A steel vane, 2 mm thick and 10 mm high, reaches 10.8 mm from the axis inside an air chamber 24 mm across, 12.7 mm high and with 1.5 mm corner radii, and this part must close the gap round its three free edges. It must also seal both ends of the 8 mm hub, which is 11.7 mm long, where the shaft enters bores of 8.6 mm with a 0.3 mm chamfer; the vane has a 2 mm hole at 8.2 mm from the axis. The rotor swings 60° and back up to 180 times a minute on oil-free air and has to start at 0.15 MPa, where it makes only 122 N mm; 1,500 a year.

Drag decides the shape. A broad rubber edge could hold the vane still at 0.15 MPa, so only one round lip touches the chamber: 0.8 mm wide, squeezed 0.15 mm, in soft nitrile of 60 Shore A. With grease, I estimate 90 N mm to break away for all the motor's seals together, out of 122.

Behind the lip, a frame 3.6 mm thick wraps the vane's edges and stays 0.6 mm clear of the walls. The rubber is cured directly onto the steel and runs through the vane's hole to a 3.2 mm pad on each face, so air can't lift it.

Where the hub ends, the lip runs into a collar 8.8 mm across, which is squeezed 0.1 mm in its bore. A small gusset of the lip fills the bore's chamfer, which would otherwise be a path past the vane. The mould parts in the vane's middle plane, so its flash falls along the lip's crest and across both collars, where it could leak and drag. It must be trimmed there to 0.05 mm at most, a third of the lip's squeeze and half the collars'.

CAD program (FreeCAD, mm):

```python
"""Vane seal. Nitrile frame with one round lip along the vane's free edges, and a collar at each end of the hub."""

import math
import FreeCAD as App
import Part
from FreeCAD import Vector

EDGE = 0.2                      # broken edges
LEAD = 0.3                      # lead-in chamfers
CHAMBER_D, CHAMBER_H, CHAMBER_R = 24, 12.7, 1.5
SEAL_BORE = 8.6
BEARING_SPAN = 18.5             # between the bearings' inner faces
HUB_D, HUB_H, SEAT_D = 8, 11.7, 6.5                 # the O-rings lie on SEAT_D
VANE_T, VANE_H, VANE_TIP, VANE_R, VANE_ROOT_R = 2, 10, 10.8, 0.8, 3.2   # in one piece with the shaft
KEY_HOLE_D, KEY_HOLE_AT, KEY_PAD_D = 2, 8.2, 3.2    # the rubber keys through the vane
FRAME_T, FRAME_W, FRAME_CLEAR = 3.6, 1.8, 0.6       # rubber frame round the vane
LIP_W, LIP_R, SQUEEZE = 0.8, 0.3, 0.15              # narrow round lips of 60 Shore A, so that 0.15 MPa turns the vane
COLLAR_D, COLLAR_H, CREST_AT = 8.8, 1.5, 6.8        # its crest begins just inside the seal bore

ORIGIN, AXIS = Vector(0, 0, 0), Vector(0, 0, 1)


def outline(points):
    """A face on XZ through corners (x, z) or (x, z, radius); it can be half a section to revolve."""
    corners = [Vector(p[0], 0, p[1]) for p in points]
    arcs, ends = [], []
    for k, p in enumerate(points):
        corner = corners[k]
        if len(p) == 2:
            arcs.append(None)
            ends.append((corner, corner))
            continue
        radius = p[2]
        back = (corners[k - 1] - corner).normalize()
        ahead = (corners[(k + 1) % len(corners)] - corner).normalize()
        half = back.getAngle(ahead) / 2
        start = corner + back * (radius / math.tan(half))
        stop = corner + ahead * (radius / math.tan(half))
        middle = corner + (back + ahead).normalize() * (radius / math.sin(half) - radius)
        arcs.append(Part.Arc(start, middle, stop).toShape())
        ends.append((start, stop))
    edges = []
    for k, arc in enumerate(arcs):
        if arc:
            edges.append(arc)
        edges.append(Part.LineSegment(ends[k][1], ends[(k + 1) % len(ends)][0]).toShape())
    return Part.Face(Part.Wire(edges))


def slab(face, half):
    """A face on XZ, thickened by half to each side."""
    return face.translated(Vector(0, -half, 0)).extrude(Vector(0, 2 * half, 0))


VANE_RIM = [(VANE_TIP, way * VANE_H / 2, VANE_R) for way in (1, -1)]


def vane_plan(root_r, reach):
    """Hub and vane seen along the axis, blended by root_r; the vane runs out to reach."""
    hub_r, side = HUB_D / 2, VANE_T / 2
    centre = Vector(math.sqrt((hub_r + root_r) ** 2 - (side + root_r) ** 2), side + root_r, 0)
    inward = centre * (-1 / (hub_r + root_r))
    on_hub = inward * -hub_r
    on_vane = Vector(centre.x, side, 0)
    middle = centre + (inward + Vector(0, -1, 0)).normalize() * root_r

    def below(p):
        return Vector(p.x, -p.y, 0)

    edges = [Part.Arc(on_hub, Vector(-hub_r, 0, 0), below(on_hub)).toShape(),
             Part.Arc(below(on_hub), below(middle), below(on_vane)).toShape()]
    edges += Part.makePolygon([below(on_vane), Vector(reach, -side, 0), Vector(reach, side, 0), on_vane]).Edges
    edges.append(Part.Arc(on_vane, middle, on_hub).toShape())
    return Part.Face(Part.Wire(edges))


def make_vane_shaft():
    """Shaft, hub and vane in one piece, as far as the bearings."""
    # the vane is what is left of a turned disc
    disc = outline([(0, VANE_H / 2), *VANE_RIM, (0, -VANE_H / 2)]).revolve(ORIGIN, AXIS, 360)
    disc = disc.rotated(ORIGIN, AXIS, 180)          # seam away from the vane
    plan = vane_plan(VANE_ROOT_R, CHAMBER_D / 2).translated(Vector(0, 0, -VANE_H))
    vane = plan.extrude(Vector(0, 0, 2 * VANE_H)).common(disc)
    vane = vane.cut(Part.makeCylinder(KEY_HOLE_D / 2, 2 * VANE_T, Vector(KEY_HOLE_AT, -VANE_T, 0), Vector(0, 1, 0)))
    hub = Part.makeCylinder(HUB_D / 2, HUB_H, Vector(0, 0, -HUB_H / 2)).rotated(ORIGIN, AXIS, 180)
    seats = Part.makeCylinder(SEAT_D / 2, BEARING_SPAN, Vector(0, 0, -BEARING_SPAN / 2))
    return vane.fuse([hub, seats])


def chamber_side(grow):
    """The chamber's outer wall and corners, grown by so much, as corners (r, z) from the top down."""
    return [(CHAMBER_D / 2 + grow, way * (CHAMBER_H / 2 + grow), CHAMBER_R + grow) for way in (1, -1)]


shaft, end = make_vane_shaft(), CHAMBER_H / 2
lip, frame, top = end + SQUEEZE, end - FRAME_CLEAR, HUB_H / 2 + COLLAR_H

seal = slab(outline([(0, lip), *chamber_side(SQUEEZE), (0, -lip)]), LIP_W / 2)
seal = seal.makeFillet(LIP_R, [e for e in seal.Edges
                               if abs(abs(e.CenterOfMass.y) - LIP_W / 2) < 1e-4 and e.CenterOfMass.x > 1e-4])
seal = seal.fuse(slab(outline([(0, frame), *chamber_side(-FRAME_CLEAR), (0, -frame)]), FRAME_T / 2))

# window in the frame, less the pads that carry the key
window_x, window_z = CHAMBER_D / 2 - FRAME_CLEAR - FRAME_W, frame - FRAME_W
window = slab(outline([(-window_x, window_z, VANE_R), (window_x, window_z, VANE_R),
                       (window_x, -window_z, VANE_R), (-window_x, -window_z, VANE_R)]), FRAME_T)
pad_r, pad_end = KEY_PAD_D / 2, KEY_HOLE_AT + KEY_PAD_D
pad_top, pad_bottom = Vector(KEY_HOLE_AT, 0, pad_r), Vector(KEY_HOLE_AT, 0, -pad_r)
pad = Part.Wire([Part.Arc(pad_top, Vector(KEY_HOLE_AT - pad_r, 0, 0), pad_bottom).toShape(),
                 *Part.makePolygon([pad_bottom, Vector(pad_end, 0, -pad_r), Vector(pad_end, 0, pad_r), pad_top]).Edges])
window = window.cut(slab(Part.Face(pad), 2 * FRAME_T))
seal = seal.cut(window).removeSplitter()

# collars, and at each a gusset of the lip that fills the seal bore's chamfer
collar = [(0, HUB_H / 2), (HUB_D / 2, HUB_H / 2), (COLLAR_D / 2, CREST_AT), (COLLAR_D / 2, CREST_AT + EDGE), (COLLAR_D / 2 - LEAD, top), (0, top)]
gusset = [(0, end), (SEAL_BORE / 2 + LEAD + SQUEEZE, end), (SEAL_BORE / 2, lip + LEAD), (0, lip + LEAD)]
for way in (1, -1):
    seal = seal.fuse(outline([(r, way * z) for r, z in collar]).revolve(ORIGIN, AXIS, 360))
    seal = seal.fuse(slab(outline([(r, way * z) for r, z in gusset]), LIP_R))
seal = seal.removeSplitter().cut(shaft)

result = seal.removeSplitter()
Part.show(result)
```
